- Carries a servo motor's rotor and drives the machine in front and an encoder behind.
- Stations run rearward from the mounting face.
- Machine: 28 h6 x 55, tip at -63, key 8 x 7 x 50, M8 thread 16 deep.
- Lip seal for 30, from -6 to -1.
- Front bearing 30 x 72 x 19 from 1 to 20, fixed both ways; circlip 30 x 1.5 in front of it.
- Rotor core, bore 32, with end rings: 34.5 to 129.5.
- Rear bearing 20 x 47 x 14 from 133; its inner ring is 28.6 across outside.
- Encoder coupling from 149.5: a floating disc, 27.3 across in a fixed bore of 28, with a slot 4 deep, with lands 4 from the axis on one side and a spring that needs a flank 2 from it on the other. It must engage in one position only.
- Loads: 29.4 N m peak, 980 N across and 392 N along at the tip, 5,000 rpm.
- 10,000 a year.

The across load bends the shaft most near the front bearing. At the 28.6 circlip groove, 980 N x 64 mm gives 27 MPa, which plain C45 carries easily. It also hardens under the seal lip. The shaft is turned from bar, and the journals are ground.

Diameters step down both ways from a 37 collar, so the front bearing goes on from the front and core and rear bearing from the rear. The collar and the circlip groove hold the front bearing both ways. The core's seat is 32.04, a press fit, and a 26 shoulder stops the rear bearing while staying below its inner ring's outside.

Grooves 1 wide and 0.3 deep at the three shoulders let each ring seat flat.

The tail ends in a tang 4 high, with flanks at 4 and 2 from the axis. Being off centre, it fits the coupling one way only: the bore round the disc keeps it from shifting to take the tang turned half round. Both flanks have a lead-in, so the tang lifts the spring instead of catching on it.

The part in build123d (millimetres):

```python
"""Shaft. The core's seat has a straight knurl, which is drawn smooth"""

import math
from build123d import *

DRAFT = 1.5
LEAD_IN = 0.5
PRESS = 0.04
SHEET_T = 0.5
SHEETS = 180
STACK_AT, STACK_L = 37, SHEETS * SHEET_T
STACK_END = STACK_AT + STACK_L
CORE_BORE = 32
BALANCE_T = 2.5
FRONT_BEARING, FRONT_BEARING_AT = (30, 72, 19, 45), 1  # 6306: 29,000 h at 3,000 rpm under the full overhung load
REAR_BEARING, REAR_BEARING_AT = (20, 47, 14, 28.6), 133  # 6204
KEEPER_AT = FRONT_BEARING_AT + FRONT_BEARING[2]
SHAFT_OUT, SHAFT_END_D, SHAFT_END_L = 63, 28, 55
END_THREAD_D, END_THREAD_L, END_DRILL_D, END_DRILL_L = 8, 16, 6.8, 21
KEY_W = 8
KEY_L = 50
KEYWAY_DEPTH = 4
KEYWAY_W, KEYWAY_L = KEY_W - 0.03, KEY_L + 0.2  # P9
JOURNAL_FIT = 0.007  # k5
FRONT_JOURNAL, REAR_JOURNAL = FRONT_BEARING[0] + JOURNAL_FIT, REAR_BEARING[0] + JOURNAL_FIT
KEY_AT = -SHAFT_OUT + SHAFT_END_L / 2 - 0.5
CLIP_GROOVE_D = 28.6
CLIP_GROOVE_W = 1.6
COLLAR_D, REAR_SHOULDER_D = 37, 26
TAIL_D, TANG_AT, TANG_H, TANG_LEAD_IN, TANG_LEAD_ANGLE = 18, 149, 4, 0.8, 30
LAND_FLANK, LEAF_FLANK = -4, 2  # the tang lies off the axis, so that the coupling goes on in one position only
RELIEF_W, RELIEF_DEPTH, CENTRE_D = 1, 0.3, 2.2


def slope(height, angle=DRAFT):
    return height * math.tan(math.radians(angle))


def section(*points):
    """Half of a round shape's section, as (radius, z)."""
    with BuildSketch(Plane.XZ) as half:
        Polygon(*points, align=None)
    return half.sketch


def ring_section(inner, outer, low, high):
    return section((inner, low), (outer, low), (outer, high), (inner, high))


def shaft_outline():
    """From the output end to the tang, as (radius, station)."""
    end, front, collar, core = SHAFT_END_D / 2, FRONT_JOURNAL / 2, COLLAR_D / 2, (CORE_BORE + PRESS) / 2
    shoulder, rear, tail = REAR_SHOULDER_D / 2, REAR_JOURNAL / 2, TAIL_D / 2
    step, groove, rear_end = SHAFT_END_L - SHAFT_OUT, FRONT_BEARING_AT - CLIP_GROOVE_W, REAR_BEARING_AT + REAR_BEARING[2] + 1
    core_from, core_to = STACK_AT - BALANCE_T, STACK_END + BALANCE_T + 1.5
    return [(end - 1, -SHAFT_OUT), (end, 1 - SHAFT_OUT), (end, step), (front - 0.4, step), (front, step + 1.2), (front, groove),
            (CLIP_GROOVE_D / 2, groove),
            (CLIP_GROOVE_D / 2, FRONT_BEARING_AT), (front, FRONT_BEARING_AT), (front, KEEPER_AT), (collar - LEAD_IN, KEEPER_AT),
            (collar, KEEPER_AT + LEAD_IN),
            (collar, core_from), (core, core_from), (core, core_to - 1.5), (core - LEAD_IN, core_to), (shoulder, core_to),
            (shoulder, REAR_BEARING_AT),
            (rear, REAR_BEARING_AT), (rear, rear_end - 1), (rear - LEAD_IN, rear_end), (tail, rear_end), (tail, TANG_AT + TANG_H - 0.3),
            (tail - 0.3, TANG_AT + TANG_H)]


def shaft_reliefs():
    """Grooves at the shoulders that a ring seats on, as (diameter, station)."""
    return [(FRONT_JOURNAL, KEEPER_AT - RELIEF_W), (CORE_BORE + PRESS, STACK_AT - BALANCE_T), (REAR_JOURNAL, REAR_BEARING_AT)]


def tang_cut():
    """What the mill takes off a shaft's end, which points up, to leave a tang along X with a lead-in on both flanks."""
    flat = TANG_H - slope(TANG_LEAD_IN, 90 - TANG_LEAD_ANGLE)
    with BuildPart() as cut:
        with BuildSketch(Plane.YZ):
            Rectangle(2 * TAIL_D, TANG_H, align=(Align.CENTER, Align.MIN))
            Polygon((LAND_FLANK, 0), (LEAF_FLANK, 0), (LEAF_FLANK, flat), (LEAF_FLANK - TANG_LEAD_IN, TANG_H), (LAND_FLANK + TANG_LEAD_IN, TANG_H),
                    (LAND_FLANK, flat), align=None, mode=Mode.SUBTRACT)
        extrude(amount=TAIL_D, both=True)
    return cut.part


with BuildPart() as shaft:
    revolve(section((0, -SHAFT_OUT), *shaft_outline(), (0, TANG_AT + TANG_H)), Axis.Z)
    for d, station in shaft_reliefs():
        revolve(ring_section(d / 2 - RELIEF_DEPTH, d / 2, station, station + RELIEF_W), Axis.Z, mode=Mode.SUBTRACT)
    with Locations((0, 0, TANG_AT + TANG_H)):
        Cone(0, CENTRE_D / 2, slope(CENTRE_D / 2, 60), align=(Align.CENTER, Align.CENTER, Align.MAX), mode=Mode.SUBTRACT)
    with Locations(Plane(origin=(0, 0, -SHAFT_OUT), z_dir=(0, 0, -1))):
        CounterSinkHole(END_THREAD_D / 2, END_THREAD_D / 2 + 1, END_THREAD_L, 60)  # M8
        Hole(END_DRILL_D / 2, END_DRILL_L)
    with BuildSketch(Plane((0, SHAFT_END_D / 2 - KEYWAY_DEPTH, KEY_AT), x_dir=(0, 0, 1), z_dir=(0, 1, 0))):
        SlotOverall(KEYWAY_L, KEYWAY_W)
    extrude(amount=KEYWAY_DEPTH, mode=Mode.SUBTRACT)
    with Locations((0, 0, TANG_AT)):  # drives the encoder
        add(tang_cut(), mode=Mode.SUBTRACT)

result = shaft.part
```
